- Needed: 300 a year, two per mowing robot.
- Purpose: stiffen the root of the stub tube that carries each rear guard post, in the space behind the track motor.
- Measured from machine centre (out), rear door face (forward) and ground (up):
  - side plate: outer face 530 out;
  - stub tube: 35 mm square, top face 318 up, from 6 to 41 forward;
  - track motor: begins 88 forward;
  - long side rail ahead of the motor: fills 530 to 605 out and 318 to 368 up. The piece should continue its line.
- The closing door needs everything to stay at least 6 forward.
- Load: up to 1,000 N sideways on the post, at most 386 mm above the stub tube's axis.
- Rain, mud and wash water must run out.

The push puts 386 N m into the root of the stub tube. Through its own 35 mm height alone, the weld to the side plate would carry a couple of about 11 kN. A piece 50 mm high on top, welded to both tube and plate, makes the joint 85 mm high and cuts the couple to about 4.5 kN, if it keeps its shape.

A short length of 75 × 50 × 2.5 mm S235 hollow section gives this height and continues the side rail's line. It is sawn square at 65 mm. Starting 6 mm forward, it ends at 71 mm, which covers the stub tube's full width and leaves 17 mm to the motor.

The front end stays open, so water and mud can leave and the coating reaches the inside. There is nothing to drill or fold.

With both ends open, though, the piece does not keep its shape: the push racks it, and only the bending of its walls resists. Each corner yields at 65 × 2.5² / 4 × 235 = 24 N m, so the four carry at most about 95 of the 386 N m. The other 290 N m stay on the stub tube's own 35 mm, a couple of about 8.3 kN. So a 4 mm steel plate, 69 × 44 mm, is set 4 mm inside the rear end and welded to all four walls. Its four corners are cut off by 8 mm: they clear the tube's rounded corners, and let water out whichever way up the piece is welded on. At 4.5 kN the plate sees only about 21 MPa in shear at its lower edge, where the cuts leave 53 mm, and about 26 MPa at its sides, where they leave 28 mm for 4.5 × 44 / 69 = 2.9 kN.

CAD program (CadQuery, mm):

```python
"""Rail end. Drawn along z, which points forward on the machine, from its rear end; x lies across the machine. The origin is the middle of the section: 567.5 out, 6 forward and 343 up."""

import cadquery as cq

RAIL_W, RAIL_H, RAIL_WALL, RAIL_R = 75, 50, 2.5, 5
RAIL_END_L = 65
PLATE_T, PLATE_IN, PLATE_CUT = 4, 4, 8  # the plate that keeps the section square: thickness, depth inside the rear end, cut at its corners


def tube_section(w, h, wall, r):
    """Sketch: cold-formed hollow section, EN 10219."""
    inside = cq.Sketch().rect(w - 2 * wall, h - 2 * wall).vertices().fillet(r - wall).reset()
    return cq.Sketch().rect(w, h).vertices().fillet(r).reset().face(inside, mode="s")


length = RAIL_END_L
w = RAIL_W
h = RAIL_H
wall = RAIL_WALL
r = RAIL_R

tube = cq.Workplane("XY").placeSketch(tube_section(w, h, wall, r)).extrude(length)

plate = (
    cq.Workplane("XY")
    .workplane(offset=PLATE_IN)
    .rect(w - 2 * wall, h - 2 * wall)  # made 69 x 44; the weld fills the gap to the walls, and is drawn with it
    .extrude(PLATE_T)
    .edges("|Z")
    .chamfer(PLATE_CUT)
)

result = tube.union(plate)
```
